Please design the shell that holds the wearer's thigh in an above-knee prosthesis. It stays on by suction. We need 1000 a year, in a stock size that a fitter then reshapes to the wearer's cast.

Datum: the shell's lower end, on the load line. x points back, y to the inner side, z up.

- Limb: its end rests at z = 33. It is about 106 mm across there and 143 x 140 at z = 180.
- Brim: up to z = 240 at the hip, no more than 210 at the groin.
- A block bonded inside fills the end up to z = 33.
- A 48 mm anchor, with a lug 15 wide reaching x = 30.5, passes through the end up to z = 18. A key reaches its clamp screw from the inner side, at x = 26, z = 6.5.
- A 12 mm air valve with an 18 mm flange sits at (-23.5, 64.5, 18.5), facing out to the inner side, 17 degrees forward and 54 degrees down.

The knee puts 100 N m into the end. Sweat and outdoor use.

The fitter must reshape the shell, so it has to soften with heat. That points to a thermoplastic, and I take PA6. The form is hollow and wider above than at its end, so I rotomould it shut and trim the brim off afterwards. This gives one seamless, airtight wall.

The wall is 3.5 mm. Near the end the shell is 116 mm across, so 100 N m bend it with about 3 MPa (section modulus π × 56² × 3.5 = 34,500 mm³).

The brim is cut on a 12 degree slope, from z = 239 at the hip down to 207 at the groin. Its edges are rounded to 1.5 mm, since they press on skin.

Three openings are cut after moulding: the anchor's outline with 0.2 mm of room, a 12.2 mm hole for the air valve and a 9.2 mm hole for the key. Two fine grooves, 0.25 mm deep, run down the front and the outer side.

The part in build123d (millimetres):

```python
"""Socket. A nylon shell in stock sizes, which the fitter warms and shapes to the wearer's cast, with its ischial seat.
Its lower end, the brief's z = 0, is drawn here at z = 65.5; x and y are the brief's."""

import math
from collections import namedtuple
from functools import cache
from build123d import *

SOCKET_ROWS = [(65.5, -25, 26, -25, 25), (70, -33, 35, -27, 39), (77, -47, 42, -31, 56), (88, -62, 42, -35, 71), (103, -72, 44, -38, 78), (128, -74, 54, -42, 84),
               (158, -72, 66, -46, 88), (200, -67, 78, -51, 91), (245, -60, 90, -54, 93), (320, -48, 104, -59, 92)]
SOCKET_WALL, BRIM_ROUND, BRIM_Z, BRIM_SLOPE = 3.5, 1.5, 292, 12  # the brim is high over the hip, and low at the groin
AIR_VALVE_AT = (-23.5, 64.5, 84)
AIR_VALVE_TURN = 107
AIR_VALVE_DROP = 54
AIR_VALVE_D = 12
SEAMS, SEAM_WIDTH, SEAM_SUNK = [(-62, -106), (195, 174)], 0.8, 0.25  # down the outer side and the front: their bearings at the end and at the brim
SOCKET_END = SOCKET_ROWS[0][0]
ANCHOR_D = 48
ANCHOR_HEIGHT = 18
ANCHOR_LUG = 30.5
ANCHOR_LUG_WIDTH = 15
ANCHOR_SCREW_X = 26
ANCHOR_SCREW_Z = 6.5


def polar(radius, angle):
    return radius * math.cos(math.radians(angle)), radius * math.sin(math.radians(angle))


AIR_VALVE = Pos(AIR_VALVE_AT) * Rot(0, 0, AIR_VALVE_TURN) * Rot(0, 90 + AIR_VALVE_DROP, 0)
BRIM = Pos(0, 0, BRIM_Z) * Rot(-BRIM_SLOPE, 0, 0)
Arc = namedtuple("Arc", "u v radius")  # in an outline: an arc to this point, turning left if the radius is positive
Bore = namedtuple("Bore", "kind at along d depth through sink pitch", defaults=(False, 0, None))  # kind: drill, flat, ream, bore, tap, thread (in a bore) or chamfer
DOWN = (0, 0, -1)
UP = (0, 0, 1)
OUTWARD = (0, -1, 0)


def outline(points, chamfers=False):
    """A face from its corners. A third number rounds that corner, or chamfers it."""
    corners, stops = [Vector(p[0], p[1]) for p in points], []
    for k, (p, here) in enumerate(zip(points, corners)):
        if isinstance(p, Arc) or len(p) == 2:
            stops.append((here, p.radius if isinstance(p, Arc) else 0))
            continue
        a, b = (corners[k - 1] - here).normalized(), (corners[(k + 1) % len(points)] - here).normalized()
        back = p[2] if chamfers else p[2] / math.tan(math.radians(a.get_angle(b)) / 2)
        stops += [(here + a * back, 0), (here + b * back, 0 if chamfers else math.copysign(p[2], b.cross(a).Z))]
    edges, last = [], stops[-1][0]
    for end, radius in stops:
        if (chord := end - last).length < 1e-4:
            continue
        sag = radius and radius - math.copysign(math.sqrt(max(radius ** 2 - chord.length ** 2 / 4, 0)), radius)
        edges.append(Edge.make_three_point_arc(last, (last + end) / 2 + chord.normalized().cross(Vector(UP)) * sag, end) if radius else Edge.make_line(last, end))
        last = end
    face = Face(Wire(edges))
    return face if face.normal_at().Z > 0 else -face


def section(points):
    """The half section of a turned piece, from its corners (radius, z, chamfer)."""
    return Plane.XZ * outline(points, chamfers=True)


def placed(place, hole):
    return hole._replace(at=tuple((place * Pos(hole.at)).position), along=tuple(Plane(place * Location(Plane(hole.at, z_dir=hole.along))).z_dir))


def pilot(hole, jig=False):
    """Diameter and depth of the drill that opens a hole."""
    if hole.kind == "tap":
        return round(hole.d - hole.pitch + 0.001, 2 if hole.d < 3 else 1), hole.depth + (0 if hole.through else 1.6 * hole.pitch)
    if hole.kind == "ream":
        return round(hole.d - 0.2, 1) if hole.d < 13 else hole.d - 0.5, hole.depth + (0 if hole.through or jig else 0.6)
    return hole.d, hole.depth


def bores(holes, jig=False):
    """The rooms of these holes, each with its lead-in or countersink and the point of its drill. A jig's drills are more pointed, and its reamers go to the bottom."""
    rooms = []
    for hole in holes:
        r, (d, depth) = hole.d / 2, pilot(hole, jig)
        mouth = [(0, 0), (hole.sink / 2, 0), (r, hole.sink / 2 - r)] if hole.sink else [(0, 0), (r, 0)]
        point = 0 if hole.through or hole.kind in ("flat", "bore", "thread") or d > 13 else d / 2 * math.tan(math.radians(31 if jig else 20))
        end = [(r, hole.depth)] + ([(d / 2, hole.depth), (d / 2, depth)] if depth + point > hole.depth else []) + [(0, depth + point)]
        rooms.append(Plane(hole.at, z_dir=hole.along) * Solid.revolve(section(mouth + end), 360, Axis.Z))
    return rooms


def even(rows, count):
    """Rows at even steps, on curves that pass through the given ones and never overshoot them."""
    steps = [math.hypot(b[0] - a[0], max(abs(v - u) for u, v in zip(a[1:], b[1:]))) for a, b in zip(rows, rows[1:])]
    rates = [[(v - u) / h for u, v in zip(a, b)] for a, b, h in zip(rows, rows[1:], steps)]
    slopes = [rates[0], *([2 * p * q / (p + q) if p * q > 0 else 0 for p, q in zip(a, b)] for a, b in zip(rates, rates[1:])), rates[-1]]
    out = []
    for i in range(count):
        s, k = i * sum(steps) / (count - 1), 0
        while k < len(steps) - 1 and s > steps[k]:
            s, k = s - steps[k], k + 1
        t, h = s / steps[k], steps[k]
        out.append([(1 + 2 * t) * (1 - t) ** 2 * a + t * (1 - t) ** 2 * h * p + t * t * (3 - 2 * t) * b + t * t * (t - 1) * h * q for a, b, p, q in zip(rows[k], rows[k + 1], slopes[k], slopes[k + 1])])
    return out


def oval(plane, level, u0, u1, v0, v1, widest=None, full=(2, 2), points=16):
    """A closed section at a level over the plane. full: 2 is an ellipse and 4 nearly square, above and below its widest line."""
    widest, ring = (v0 + v1) / 2 if widest is None else widest, []
    for k in range(points):
        c, s = polar(1, 360 * k / points - 90)
        r = (abs(c) ** full[s < 0] + abs(s) ** full[s < 0]) ** (-1 / full[s < 0])
        ring.append(plane.from_local_coords(((u0 + u1) / 2 + (u1 - u0) / 2 * r * c, widest + (v1 - widest if s > 0 else widest - v0) * r * s, level)))
    return Wire([Edge.make_spline(ring, periodic=True, parameters=list(range(points + 1)))])


def anchor_outline(gap=0.0):
    """A disc, with the clamp's lug at the back."""
    with BuildSketch() as plan:
        Circle(ANCHOR_D / 2 + gap)
        Rectangle(ANCHOR_LUG + gap, ANCHOR_LUG_WIDTH + 2 * gap, align=(Align.MIN, Align.CENTER))
        fillet(plan.vertices().filter_by(lambda v: ANCHOR_D / 3 < v.X < ANCHOR_D / 2), 2.6)
        fillet(plan.vertices().group_by(Axis.X)[-1], 1.4 + gap)
    return plan.sketch


AIR_WAY = placed(AIR_VALVE, Bore("drill", (0, 0, 1), DOWN, AIR_VALVE_D + 0.2, 32, True))
KEY_WAY = Bore("drill", (ANCHOR_SCREW_X, 50, SOCKET_END + ANCHOR_SCREW_Z), OUTWARD, 9.2, 45, True)  # to the anchor's clamp screw


@cache
def socket_form(wall=0.0):
    """The socket's body, or with a wall the room in it."""
    rows = even(SOCKET_ROWS, 30)
    if not wall:
        return Solid.make_loft([oval(Plane.XY, *row, full=(2.1, 2.1)) for row in rows])
    skin = socket_form().faces().sort_by(SortBy.AREA)[-1]
    lines = [[skin.position_at(u / 24, v / 90) - skin.normal_at(u / 24, v / 90) * wall for v in range(91)] for u in range(24)]
    level = lambda line, z: next(a + (b - a) * ((z - a.Z) / (b.Z - a.Z)) for a, b in zip(line, line[1:]) if b.Z > z or b is line[-1])
    heights = [row[0] + wall * max(1 - k / 8, 0) for k, row in enumerate(rows)]
    return Solid.make_loft([Wire([Edge.make_spline([level(line, z) for line in lines], periodic=True, parameters=list(range(25)))]) for z in heights])


@cache
def seamed_socket():
    """The body with its two seams."""
    with BuildPart() as body:
        add(socket_form())
        skin = body.faces().sort_by(SortBy.AREA)[-1]
        for low, high in SEAMS:
            spots = [((90 + low + (high - low) * k / 24) / 360 % 1, k / 25) for k in range(2, 23)]
            seam = Edge.make_spline([skin.position_at(*spot) + skin.normal_at(*spot) * (SEAM_WIDTH / 2 - SEAM_SUNK) for spot in spots])
            sweep(Face(Wire.make_circle(SEAM_WIDTH / 2, Plane(seam @ 0, z_dir=seam % 0))), seam, mode=Mode.SUBTRACT)
    return body.part


with BuildPart() as socket:
    add(seamed_socket())
    add(socket_form(SOCKET_WALL), mode=Mode.SUBTRACT)
    split(bisect_by=Plane(BRIM), keep=Keep.BOTTOM)
    fillet(socket.faces().sort_by(Axis.Z)[-1].edges(), BRIM_ROUND)
    extrude(anchor_outline(0.2), SOCKET_END + ANCHOR_HEIGHT, mode=Mode.SUBTRACT)
    add(bores([AIR_WAY, KEY_WAY]), mode=Mode.SUBTRACT)

result = socket.part
```
